- Job: joins hot and cold water under a tall riser, and stands on a sink deck. 3,000 a year.
- Datum: centre of the 35 mm tap hole, at the deck's top.
- Below: an M8 stud 13 mm behind the centre pulls on a clamp plate, whose 35 mm wide opening starts 5 mm behind the centre. Two M10 x 1 supply hoses come up through it; each needs a 10.2 mm bore, 3.5 deep, before its thread.
- Sides: two headworks with G1/2 threads, 10 long, and O-rings in 21.4 mm bores, 2.65 deep. Each presses a 12 mm washer onto a flat seat 21 mm below its sealing face; the washer's screw head is 5.6 mm wide.
- Each headwork carries a 44 mm knob that ends 35 mm beyond that face. Width over both: at most 170 mm. Fingers must clear the deck.
- Top: a vertical G1/2 coupling, 9 long, with the same O-ring and a 27 mm collar.
- Loads: 16 bar, 80 °C, and 11 N m fore and aft from the riser.

Three threaded mouths and a hidden gallery call for a casting: brass CC754S, sand cast, then machined, polished and chromed. One core forms a chamber over each seat and a 10 x 5 mm gallery that joins them under the outlet.

The arms leave a 44 mm body at 26 mm height and rise 15 degrees. Level, they would hold the knobs only 4 mm above the deck. Risen, the knobs clear it by 26 + 50 x sin 15° - 22 x cos 15° = 18 mm, and a finger is about 15 mm thick, so fingers clear the deck. Arms that left the body at 16 mm would give them only 8 mm. The shoulders, the outlet and the tops of the inlets sit 10 mm higher with the arms, so the riser's designer is asked to cut the riser 10 mm shorter, from 690 to 680 mm. At 39 mm long they bring the width to about 150.

Each arm is 31 mm across round a 24.5 mm chamber. That leaves 3.25 mm of wall, at 1.6 x 12.25 / 3.25 = 6 MPa. The seats are machined more than 1 mm below the cored floor, so they are clean metal. Their 8 mm bore clears the screw head and leaves the washer a 2 mm land.

Underneath, a 34 mm pilot centres the body; it is cut off 4 mm behind the centre to leave room for stud and clamp plate. The inlets sit 3 mm forward and 7.5 to each side. A groove 1.5 deep squeezes a 2 mm deck O-ring by 25%.

The part in CadQuery (millimetres):

```python
"""Mixer body."""

from math import radians, sqrt, tan
import cadquery as cq

G12 = dict(d=20.955, pitch=1.814, drill=19)
M8 = dict(d=8, pitch=1.25, drill=6.8)
M10 = dict(d=10, pitch=1, drill=9)
G12_SEAL = dict(neck=18.2, bore=21.4, width=2.65, ring=18, cord=2)
DECK_SEAL = dict(neck=36, bore=41, width=1.5, ring=35.5, cord=2)
LEAD_IN = 0.4
BODY_D, BODY_H, NECK_D = 44, 50, 27
ARM_D, ARM_Z, ARM_RISE, ARM_LEN = 31, 26, 15, 39  # high enough for fingers between the knobs and the deck
SEAT, SEAT_BORE, SEAT_BORE_END, CORE_NECK = 18, 8, 5, 16
INLET_X, INLET_Y, INLET_DEPTH, INLET_BORE, INLET_TOP, OUTLET_DEPTH = 3, 7.5, 12, 7, 33, 14.5
TAIL_BORE, TAIL_SEAT = 10.2, 3.5  # the plain bore for the O-ring of an M10 x 1 tap hose
PILOT_D, PILOT_H, PILOT_FLAT = 34, 2.5, -4  # centres the body in the usual tap hole of 35, and lies in the clamp plate's opening
STUD_X = -13
STUD_TAP = 14
INLETS = [(INLET_X, -INLET_Y), (INLET_X, INLET_Y)]


def flipped(shape):
    return shape.rotate((0, 0, 0), (1, 0, 0), 180)


def on_arms(shape):
    """The shape, drawn along z, set on both arms."""
    arm = shape.rotate((0, 0, 0), (1, 0, 0), 90 - ARM_RISE).translate((0, 0, ARM_Z))
    return arm.union(arm.rotate((0, 0, 0), (0, 0, 1), 180))


def turned(*corners):
    """A round body through corners (diameter, z) or (diameter, z, radius), closed along the axis."""
    ends = [(0, c[1]) for c in (corners[-1], corners[0]) if c[0] != 0]
    points = [(c[0] / 2, c[1]) for c in (*corners, *ends)]
    profile = cq.Sketch().polygon([*points, points[0]])
    for d, z, radius in (c for c in corners if len(c) == 3):
        corner = cq.selectors.NearestToPointSelector((d / 2, z, 0))
        profile = profile.reset().vertices(corner).fillet(radius)
    return cq.Workplane("XZ").placeSketch(profile.reset()).revolve(360, (0, 0, 0), (0, 1, 0))


def drilled(d, depth, point=140):
    return turned((d, 0), (d, -depth), (0, -depth - d / 2 * tan(radians(90 - point / 2))))


def tapped(thread, depth):
    hole = turned((thread["d"], 0), (thread["d"], -depth))
    return hole.union(drilled(thread["drill"], depth + 1.5 * thread["pitch"]))


def seal_bore(d, depth):
    """A plain bore under z = 0 for an O-ring, with its lead-in."""
    return turned((d + 2 * LEAD_IN, 0), (d, -LEAD_IN), (d, -depth))


def port(thread, depth, seal):
    """A flat-floored tapped hole under z = 0, counterbored for an O-ring."""
    end = 1.5 * thread["pitch"] - depth
    hole = turned((thread["d"], 0), (thread["d"], end), (thread["drill"], end), (thread["drill"], -depth))
    return hole.union(seal_bore(seal["bore"], seal["width"]))


def mixer_outside():
    body = turned((BODY_D, 0), (BODY_D, 30, 14), (NECK_D, 43, 5), (NECK_D, BODY_H))
    arms = on_arms(turned((ARM_D, 5), (ARM_D, ARM_LEN)))
    # the only free curves are the seams between arms and body
    return body.union(arms).edges("%BSPLINE").fillet(3)


def mixer_core():
    """A chamber over each seat, and the gallery that joins them under the outlet"""
    gallery = cq.Workplane("XY", origin=(0, 9, 1.5)).slot2D(10, 5).extrude(SEAT + 3)
    chamber = turned((0, SEAT + 1.1), (24.5, SEAT + 1.6, 2), (24.5, 27, 2), (CORE_NECK, 30))
    return on_arms(gallery.union(chamber))


pilot_y = sqrt((PILOT_D / 2) ** 2 - PILOT_FLAT**2)
pilot = (
    cq.Workplane("XY")
    .moveTo(PILOT_FLAT, -pilot_y)
    .threePointArc((PILOT_D / 2, 0), (PILOT_FLAT, pilot_y))
    .close()
    .extrude(-PILOT_H)
)

body = (
    mixer_outside()
    .union(pilot)
    .cut(mixer_core())
    .cut(on_arms(port(G12, ARM_LEN - SEAT, G12_SEAL).translate((0, 0, ARM_LEN))))
    .cut(on_arms(drilled(SEAT_BORE, SEAT - SEAT_BORE_END).translate((0, 0, SEAT))))
    .cut(port(G12, OUTLET_DEPTH, G12_SEAL).translate((0, 0, BODY_H)))
)

inlet = flipped(
    seal_bore(TAIL_BORE, TAIL_SEAT)
    .union(tapped(M10, INLET_DEPTH))
    .union(drilled(INLET_BORE, INLET_TOP))
)
for x, y in INLETS:
    body = body.cut(inlet.translate((x, y, -PILOT_H)))

body = body.cut(flipped(tapped(M8, STUD_TAP)).translate((STUD_X, 0, 0)))

deck_groove = (
    cq.Workplane("XY")
    .circle(DECK_SEAL["bore"] / 2)
    .circle(DECK_SEAL["neck"] / 2)
    .extrude(DECK_SEAL["width"])
)

result = body.cut(deck_groove)
```
